- Job: in a mobile belt conveyor's drive, carry torque across the boom from a V-belt pulley on the right to one on the left.
- Datum: the boom's middle, measured along the shaft.
- Bearings: two pillow blocks, bore 30 mm, centred at ±342 mm. Their inner rings end at 364 mm.
- Pulleys: one at each end, 50 mm wide, bore 28 mm, centred at ±403 mm. Each takes a round-ended key 8 x 7 x 40 mm.
- Room: guards close both ends at ±438 mm.
- Motion: 363 rpm.
- Torque: 75 N m in work, and about 120 N m in a jam, when the left belts slip.
- Belt pull, both runs together, estimated: 3.2 kN on the left pulley and 1.1 kN on the right.
- Dust and light rain.
- 300 a year.

Both pulleys overhang their bearings, so bending is greatest at the left bearing. The lever is 403 − 342 = 61 mm: 3.2 kN × 61 mm = 195 N m, and over the 30 mm journal's 2,650 mm³ that is 74 MPa. C45 bar carries this with ample margin.

The shaft is 856 mm long and steps down outward, from 32 to 30 to 28 mm, so bearings and then pulleys slide on from the ends. Only the ends are turned; the 635 mm between them stays as bar.

The step from 30 to 28 mm lies at ±378 mm. Each pulley stops against it, which puts its middle at 403 mm. Journals and seats are 0.02 mm under size, so that rings and hubs slide on.

Each keyseat is 4 mm deep. With 24 mm counted as left, a 120 N m jam gives 120,000 / 2,714 = 44 MPa in torsion. Centre holes in both ends support the long bar in the lathe.

CAD program (build123d, mm):

```python
"""Countershaft."""

import math
from build123d import *

SIDES = (1, -1)
COUNTERSHAFT_D = 32
JOURNAL_D = 30
SHAFT_END = 375
SHOULDER_X = 320
CENTRE_D = 6
SLIP = 0.02  # off a shaft that slides into a ring or hub
KEY_W = 8
KEY_H = 7
KEY_L = 40
KEY_SEAT = 4
PULLEY_W = 50
PULLEY_X, PULLEY_BORE = 403, 28


def tan(angle):
    return math.tan(math.radians(angle))


def outline(points):
    """A polygon, always counter-clockwise."""
    area = sum(a[0] * b[1] - a[1] * b[0] for a, b in zip(points, [*points[1:], points[0]]))
    with BuildSketch() as face:
        Polygon(*(points if area > 0 else points[::-1]), align=None)
    return face.sketch


def revolved(profile):
    """A turned body about z from its (radius, z) outline."""
    with BuildPart() as body:
        with BuildSketch(Plane.XZ):
            add(outline(profile))
        revolve(axis=Axis.Z)
    return body.part


def shaft_end(r, z):
    """A chamfer and a centre hole."""
    return [(r, z - 1.5), (r - 1.5, z), (CENTRE_D / 2, z), (0, z - CENTRE_D / 2 / tan(30))]


pulley_sides = SIDES
body = COUNTERSHAFT_D

r, seat = (JOURNAL_D - SLIP) / 2, (PULLEY_BORE - SLIP) / 2
shoulder, tip = PULLEY_X - PULLEY_W / 2, PULLEY_X + PULLEY_W / 2
middle = [(body / 2, SHOULDER_X - 2.5), (r, SHOULDER_X)]
plain = shaft_end(r, SHAFT_END)
keyed = [(r, shoulder), (seat, shoulder), *shaft_end(seat, tip)]
right, left = ([(radius, s * z) for radius, z in middle + (keyed if s in pulley_sides else plain)] for s in SIDES)
with BuildPart() as bar:
    add(revolved(left[::-1] + right))
    for s in pulley_sides:
        with BuildSketch(Plane.XZ.offset(KEY_SEAT - PULLEY_BORE / 2)):
            with Locations((0, s * PULLEY_X)):
                SlotOverall(KEY_L, KEY_W, rotation=90)
        extrude(amount=-KEY_H, mode=Mode.SUBTRACT)

result = bar.part
```
